A robot arm's shoulder has a belt drive under a moulded cover. This part keeps dust out between the cover's edge and the flat, painted casting. About 1,500 a year, dry indoor use.

Measured from the joint's axis, forward and up:
- The cover's edge follows a 55 mm radius about the axis and a 40 mm radius about (9, −119), joined by straight tangents. Its wall is 2 mm thick.
- Six M3 screws stand at (0, 49.5), (±47.8, −12.8), (−31, −88), (45.5, −87) and (11.5, −153.5).
- Round each screw the cover has a 5.4 mm foot that bears on the casting and holds the edge 1 mm off it.
- The casting's flat rim starts 4 mm inside the cover's edge. Over the top it ends 52.9 mm from the axis. At the front, from 80 to 115 mm below the axis, it ends up to about 3.7 mm inside the cover's edge.
- The drive stays clear of a band 6 mm wide inside the edge, and of 12 mm circles round the screws.
- The cover comes off for service and must seal again.

The feet fix the gap at 1 mm, so the seal only has to be thicker than that and soft enough not to bow a 2 mm plastic edge between screws. I take closed-cell foam, 1.5 mm thick, which is squeezed by a third. It is a flat shape, so it is die-cut from sheet in one stroke.

The outside follows the cover's edge. The band is 4 mm wide, twice the cover's wall, so the wall still lands on foam if the sheet is laid a little off. At the screws the band widens into 9.8 mm pads with 5.6 mm holes. The feet pass through with 0.2 mm of play and reach the casting, and about 2 mm of foam is left round each one. Because the feet take the screw force, the foam is never crushed flat and can spring back when the cover is refitted.

On the casting's present rim the gasket does not seal all round. Over the top the cover's wall stands 53 to 55 mm from the axis and the casting ends at 52.9 mm, so the foam under the wall hangs free and is not squeezed. Part of the front is the same. No flat gasket can make up for missing casting, so I ask the casting's designer to build the flat rim out to the cover's edge all round: 2.1 mm more over the top and up to about 3.7 mm more at the front. The gasket is drawn for that rim, which backs the foam under the whole of the cover's wall.

CAD program (OpenSCAD, mm):

```openscad
/*
Shoulder gasket right.

x is forward and z up; the joint's axis is at x = 0, z = 345. The gasket lies on the casting at y = -76, and its thickness goes toward -y.
*/

$fn = 360;

J2_HEIGHT = 345;
seam = 76;
motor_x = 9;
RIM = 4;
BOSS = 4.5;
FOAM = 1.5;
COVER_FOOT = 5.4;

// Circles (x, z, r) that the outline runs round
outline = [[0, J2_HEIGHT, 55], [motor_x, 226, 40]];

// Places (x, z) of the cover's screws
screws = [
    for (a = [90, 195, 345]) [99 / 2 * cos(a), J2_HEIGHT + 99 / 2 * sin(a)],
    [-31, 257],
    [45.5, 258],
    [11.5, 191.5]
];

module cover_outline(inset = 0) {
    hull()
        for (c = outline)
            translate([c[0], c[1]]) circle(r = c[2] - inset);
}

module at_screws(d) {
    for (at = screws)
        translate(at) circle(d = d);
}

module window() {
    difference() {
        cover_outline(RIM);
        at_screws(2 * BOSS + 0.8);
    }
}

// In the plane of the seam.
module gasket_face() {
    difference() {
        cover_outline();
        window();
        at_screws(COVER_FOOT + 0.2);
    }
}

translate([0, -seam, 0])
    rotate([90, 0, 0])
        linear_extrude(height = FOAM)
            gasket_face();
```
